This part hangs a drone's winch under the hub plate. The datum is the vertical line's axis at the plate's underside; x runs along the spool. Plate nuts, M3, are at x ±27, y ±42 mm. The spool's axis is at y 18, 22.5 mm down. Its 44 mm shroud seats at x −12 with three screws on a 34.5 mm circle; the 26 mm gearmotor runs on toward −x. A 37 × 47 mm circuit board stands with its back at x −15, centred at y −24, 26.5 mm down, with two screws at diagonal corners of a 29 × 39 mm pattern. A flat cover closes the side at x 19. A dock screws on 61.5 mm down, on an 18 × 46 mm pattern, and may pull with 72 N. Peak spool torque is 1.1 N m. Cables must get out. Build 40 a year.

The board has to go in from above, and the line and plugs are reached from the side once the winch hangs. The housing is therefore a box 90 mm long, open at the top and on the cover's side; the hub plate closes the top. Walls and floor are 2 mm.

The loads go through local thickening. A 42 mm ring, 9 mm deep, backs the shroud, with ribs to the floor and the end wall against the motor's torque. Its 26.4 mm bore lets the gearmotor pass. Four ears, 4 mm thick, share the 72 N at 18 N each. The dock's screws enter bosses that rise 8 mm above the floor.

Four posts keep the board 4 mm off the wall; two take screws and two only support it. The screws are at y −9.5, 7 mm down, and y −38.5, 46 mm down. On the other diagonal the upper screw, at y −38.5 and 7 mm down, would sit behind the cover's upper boss, which reaches 1 mm past that screw's axis, so no straight driver would get to it. The board's designer is asked to put its two holes at the same corners as these screws, each with a 6 mm circle kept free of sockets for the screw's head. The line leaves by a 6 mm hole, the cables by a 16 × 8 mm slot low in the wall.

So many features at 40 a year suit printing. It is built in PETG, floor down, with supports under the ring, posts, upper cover bosses and ears.

The model, in FreeCAD:

```python
"""Winch housing. Open at the top, under the hub's bottom plate, and toward +x, where the cover gives way to the spool and the board's sockets.

The plate's underside is at z = -14.5, not at 0; x and y count from the vertical line's axis.
"""

import math
import FreeCAD as App
import Part
from FreeCAD import Vector

TAPPING_PILOT = 2.3
CLAMP_H = 13
HUB_T = 1.5
HUB_FACE = CLAMP_H + HUB_T
WINCH_EAR_PITCH = (54, 84)
PRINT_PLAY = 0.2
WINCH_W, WINCH_L, WINCH_FLOOR, WINCH_WALL, EAR_T = 42, 90, -76, 2, 4
COVER_SCREW_Y, COVER_SCREW_ZS, BOSS_D = 41, (-25, -72), 7
SPOOL_Y, SPOOL_Z = 18, -37
SHROUD_D = 44
SHROUD_PCD = 34.5
SHROUD_SCREWS = (90, 210, 330)
GEAR_FACE_X = -12
GEARMOTOR_D = 26
WINCH_BOARD_AT = (-15, -24, -41)
WINCH_BOARD_HOLES = ((14.5, 19.5), (-14.5, -19.5))  # on this diagonal the cover's bosses leave a driver's way to both
WINCH_PORT, WINCH_PORT_SIZE = (-34, -70), (16, 8)  # y and z of the cables' way out
DOCK_SCREWS = (18, 46)


def polar(r, angle, across=0):
    """x and y of a point r along that direction and so far to its left."""
    c, s = math.cos(math.radians(angle)), math.sin(math.radians(angle))
    return (r * c - across * s, r * s + across * c)


def grid(x, y):
    """The four corners of a rectangle about the origin."""
    return [(i * x / 2, j * y / 2) for i in (-1, 1) for j in (-1, 1)]


def block(x, y, z):
    """A box between two values of each coordinate."""
    return Part.makeBox(abs(x[1] - x[0]), abs(y[1] - y[0]), abs(z[1] - z[0]), Vector(min(x), min(y), min(z)))


def rod(d, start, end):
    """A cylinder between two points."""
    way = Vector(*end) - Vector(*start)
    return Part.makeCylinder(d / 2, way.Length, Vector(*start), way)


WINCH_EARS = grid(*WINCH_EAR_PITCH)
DOCK_HOLES = grid(*DOCK_SCREWS)
COVER_X = WINCH_W / 2 - WINCH_WALL
COVER_HOLES = [(side * COVER_SCREW_Y, z) for side in (-1, 1) for z in COVER_SCREW_ZS]
SHROUD_HOLES = [polar(SHROUD_PCD / 2, a) for a in SHROUD_SCREWS]

x, y, top, wall = WINCH_W / 2, WINCH_L / 2, -HUB_FACE, WINCH_WALL
floor, (board_x, board_y, board_z) = WINCH_FLOOR + wall, WINCH_BOARD_AT

housing = block((-x, COVER_X), (-y, y), (WINCH_FLOOR, top))
corners = [e for e in housing.Edges
           if abs(e.CenterOfMass.x + x) < 0.01 and abs(e.Length - (top - WINCH_FLOOR)) < 0.01]
housing = housing.makeFillet(3, corners)
housing = housing.cut(block((wall - x, x), (wall - y, y - wall), (floor, top)))

added, removed = [], []
for hole_y, z in COVER_HOLES:
    added.append(rod(BOSS_D, (COVER_X - 10, hole_y, z), (COVER_X, hole_y, z)))
    added.append(block((COVER_X - 10, COVER_X), (hole_y - BOSS_D / 2, hole_y + BOSS_D / 2),
                       (z, top if z > SPOOL_Z else floor)))
    removed.append(rod(TAPPING_PILOT, (COVER_X - 9, hole_y, z), (COVER_X, hole_y, z)))
for ear_x, ear_y in WINCH_EARS:
    added.append(rod(10, (ear_x, ear_y, top), (ear_x, ear_y, top - EAR_T)))
    added.append(block((ear_x, math.copysign(COVER_X, ear_x)), (ear_y - 5, ear_y + 5), (top - EAR_T, top)))
    removed.append(rod(3.4, (ear_x, ear_y, top), (ear_x, ear_y, top - EAR_T)))

# the shroud's seat, and its ribs
added.append(rod(SHROUD_D - 2, (-x, SPOOL_Y, SPOOL_Z), (GEAR_FACE_X, SPOOL_Y, SPOOL_Z)))
for side in (-1, 1):
    rib_y = SPOOL_Y + side * (SHROUD_D - 10) / 2
    added.append(block((-x, GEAR_FACE_X), (rib_y - wall / 2, rib_y + wall / 2), (floor, SPOOL_Z)))
added.append(block((-x, GEAR_FACE_X), (SPOOL_Y, y - wall), (SPOOL_Z - wall, SPOOL_Z + wall)))
removed.append(rod(GEARMOTOR_D + 2 * PRINT_PLAY, (-x, SPOOL_Y, SPOOL_Z), (GEAR_FACE_X, SPOOL_Y, SPOOL_Z)))
for u, v in SHROUD_HOLES:
    removed.append(rod(TAPPING_PILOT, (1 - x, SPOOL_Y + u, SPOOL_Z + v), (GEAR_FACE_X, SPOOL_Y + u, SPOOL_Z + v)))

for u, v in grid(*[2 * abs(c) for c in WINCH_BOARD_HOLES[0]]):  # four posts under the board, two with screws
    added.append(rod(6, (-x, board_y + u, board_z + v), (board_x, board_y + u, board_z + v)))
for u, v in WINCH_BOARD_HOLES:
    removed.append(rod(TAPPING_PILOT, (-x, board_y + u, board_z + v), (board_x, board_y + u, board_z + v)))
for hole in DOCK_HOLES:
    added.append(rod(BOSS_D, (*hole, floor), (*hole, floor + 8)))
    removed.append(rod(TAPPING_PILOT, (*hole, WINCH_FLOOR), (*hole, floor + 8)))
removed.append(rod(6, (0, 0, WINCH_FLOOR), (0, 0, floor)))  # the line

# the cables' way out
port_y, port_z = WINCH_PORT
port_r = WINCH_PORT_SIZE[1] / 2
port_s = WINCH_PORT_SIZE[0] / 2 - port_r
a = Vector(-x, port_y - port_s, port_z - port_r)
b = Vector(-x, port_y + port_s, port_z - port_r)
c = Vector(-x, port_y + port_s, port_z + port_r)
d = Vector(-x, port_y - port_s, port_z + port_r)
port = Part.Wire([
    Part.LineSegment(a, b).toShape(),
    Part.Arc(b, Vector(-x, port_y + port_s + port_r, port_z), c).toShape(),
    Part.LineSegment(c, d).toShape(),
    Part.Arc(d, Vector(-x, port_y - port_s - port_r, port_z), a).toShape(),
])
removed.append(Part.Face(port).extrude(Vector(wall, 0, 0)))

housing = housing.multiFuse(added).removeSplitter()
result = housing.cut(removed).removeSplitter()
Part.show(result)
```
